Needed: 1,600 a year of a soft block that cushions a robot's elbow and wrist at the ends of their travel.

Each block stands on a cast abutment whose face is 56 mm wide. A cast lug arrives squarely, 30 mm in front of that face, 2° past the normal range. The lug covers 44 mm of the block's length, with both ends of that length rounded by up to 8 mm, and at worst 29 mm of its height. The abutment offers 36 mm of height.

The hardest case is a stalled elbow motor: 12 kNm at a radius of 200 mm, or 60 kN. Slow overruns happen too; full-speed crashes are not this part's job. The lug must never touch steel or iron. The block must not work loose under repeated squeezing, and it should be replaceable with a hex key. Expect oil mist and water.

The block fills the 30 mm gap and is 50 × 32 mm, within the abutment. Polyurethane stands oil and abrasion, and milling it from plate needs no mould.

Two M6 screws, 26 mm apart, only keep it in place. Each stands in an 11 mm recess, 24 mm deep, so its head lies 18 mm below the surface and the lug cannot reach it until the block has lost 60% of its height. The last 6 mm have an 8.7 mm hole for a 9 mm steel sleeve. The screw clamps on the sleeve and not on the rubber, and so keeps its tension.

The weak point is pressure. At 60 kN the lug, once sunk in past its rounded ends, bears on at most 44 × 29 mm less two recesses, about 1,090 mm², which is 55 MPa or more. That is very high for an elastomer. The block will flatten hard, and its hardness decides whether the lug reaches the screws. With a share λ of the height left, rubber bears about E/3 × (1/λ² − λ), which is 1.95 E at a loss of 60%. Polyurethane of 90 Shore A, with E about 21 MPa, bears only 41 MPa there, so the lug would strike the screw heads. At 95 Shore A, with E about 44 MPa, it is 86 MPa. The plate must therefore have at least 95 Shore A, and a press test at 60 kN must show that more than 12 mm of height is left and that the block recovers.

The part in CadQuery (millimetres):

```python
"""Stop buffer."""

import cadquery as cq

HEAD_SEAT = {5: 10, 6: 11, 8: 15, 10: 18, 12: 20, 16: 26}

BUFFER = (50, 32)
BUFFER_T = 30
BUFFER_SCREWS = [(-13, 0), (13, 0)]

BUFFER_SLEEVE = (6.4, 9)  # its hole is 3% under size

buffer = (
    cq.Workplane("XY")
    .box(*BUFFER, BUFFER_T, centered=(True, True, False))
    .edges("|Z")
    .fillet(4)
    .faces(">Z")
    .workplane(origin=(0, 0, BUFFER_T))
    .pushPoints(BUFFER_SCREWS)
    .cboreHole(BUFFER_SLEEVE[1] - 0.3, HEAD_SEAT[6], BUFFER_T - 6)
)

result = buffer
```
